A chain sheave on a truck's lift ram turns on a fixed pin. The same pin serves two more sheaves with lighter loads, so 600 are needed a year.

Distances run along the pin from the outer face of the first side plate.

- Two side plates, each 10 mm thick, cover 0 to 10 and 88 to 98 mm. Their holes are 40.3 mm.
- The sheave is centred at 30.5 mm. Its PTFE-lined bush has a 40 mm bore and is 40 mm long.
- A plastic hose pulley with a 40.2 mm bore runs beside it.
- A keeper plate, 5 mm thick with a 40 mm hole, lies against the first plate's outer face. It is joined to the pin and stops it from turning or sliding.
- The chain loads the sheave with up to 40 kN, across the pin.
- The sheave swings back and forth at every lift.

The bush fixes the diameter. I turn the pin to 39.96 mm, so it runs with 0.04 mm in the bush and slips through the side plates by hand.

Taken as a point load, 40 kN acts 25.5 mm from the middle of one plate and 62.5 mm from the other. That bends the pin with 724 N·m; over 6,260 mm³ it is 116 MPa. C45 bar carries this unhardened, and it gives the bush a harder running surface than mild steel.

The pin is 105 mm long: 5 mm fills the keeper's hole, 98 mm spans the plates and 2 mm stands out at the far end. It has one diameter throughout, without grooves or cross holes to weaken it. Both ends have a 1 mm chamfer: the far one leads the pin through plates, bush and pulley, and the one in the keeper's hole leaves a groove for the weld.

The keeper is welded on. C45 can crack beside a weld that cools fast, so the pin is preheated, then blackened.

The part in build123d (millimetres):

```python
"""Sheave pin."""

import math
from build123d import *

ADD = Mode.ADD
FLAG_T = 5
SHEAVE_PIN = 40
YOKE_T = 10
YOKE_GAP = 78


def outline(*corners, mode=ADD):
    """A closed outline through corners (u, v) or (u, v, radius)."""
    points, runs = [Vector(c[0], c[1]) for c in corners], []
    for k, corner in enumerate(corners):
        p, r = points[k], corner[2] if len(corner) > 2 else 0
        a, b = (points[k - 1] - p).normalized(), (points[(k + 1) % len(points)] - p).normalized()
        half = math.radians(a.get_angle(b)) / 2
        runs.append((p + a * (r / math.tan(half)), p + (a + b).normalized() * (r / math.sin(half) - r), p + b * (r / math.tan(half))) if r else (p,))
    edges = []
    for run, after in zip(runs, runs[1:] + runs[:1]):
        edges += [Edge.make_three_point_arc(*run)] if len(run) > 1 else []
        edges += [Edge.make_line(run[-1], after[0])] if (run[-1] - after[0]).length > 1e-6 else []
    add(Face(Wire(edges)), mode=mode)


def profile(*corners):
    """Half the section of a turned piece: corners (diameter, z) or (diameter, z, chamfer)."""
    points, cut = [Vector(c[0] / 2, c[1]) for c in corners], []
    for k, corner in enumerate(corners):
        ways = [(points[j % len(points)] - points[k]).normalized() for j in (k - 1, k + 1)]
        cut += [points[k] + way * corner[2] for way in ways] if len(corner) > 2 else [points[k]]
    outline(*[(p.X, p.Y) for p in cut])


d = SHEAVE_PIN - 0.04
grip = YOKE_GAP + 2 * YOKE_T

with BuildPart() as pin:
    with BuildSketch(Plane.XZ):
        profile((0, -FLAG_T), (d, -FLAG_T, 1), (d, grip + 2, 1), (0, grip + 2))
    revolve(axis=Axis.Z)

result = pin.part
```
